On a slope mower the cutting deck rises and falls 190 mm on two upright posts. Each post runs through a steel bush on the frame, and this part is the running surface inside that bush.

- Post: 30 mm, hardened and chromed.
- Seat in the bush: 38 mm bore, 30 mm deep, open at the bottom and ending in a shoulder with a 34 mm bore.
- Side force from the post: up to 1.3 kN, from the slope and the leaning lift links.
- The two lift sides may run slightly out of step, so the post must be able to lean at least 0.5° without jamming.
- It must stay in its seat without extra parts.
- Dust, wet clippings and no regular greasing.
- Yearly need: 600.

With grit about and no grease, I want a plastic that runs dry on chrome and takes up little water. Acetal does both, and it turns cleanly from tube without a mould.

The liner fills the 30 mm seat. The side force spreads over 30 × 30 mm, so the pressure is only 1,300 / 900 = 1.4 MPa. A longer liner would lower it further but would hold the post too straight.

The bore is 30.4 mm. The outside is 38.1 mm, so it presses into the 38 mm seat with 0.1 mm of grip. Pressing can close the bore by about as much, which leaves about 0.3 mm of play. Over 30 mm that allows a lean of 0.57°.

Edges broken by 0.5 mm help it into the seat and keep a sharp lip off the post.

The model, in CadQuery:

```python
"""Guide liner."""

import cadquery as cq

POST_D = 30
LINER, LINER_GRIP = (POST_D + 0.4, 38, 30), 0.1  # bore, outside and length

bore = LINER[0]
outside = LINER[1] + LINER_GRIP
length = LINER[2]
edge = 0.5

result = (
    cq.Workplane("XY")
    .circle(outside / 2)
    .circle(bore / 2)
    .extrude(length)
    .faces("<Z or >Z")
    .edges()
    .chamfer(edge)
)
```
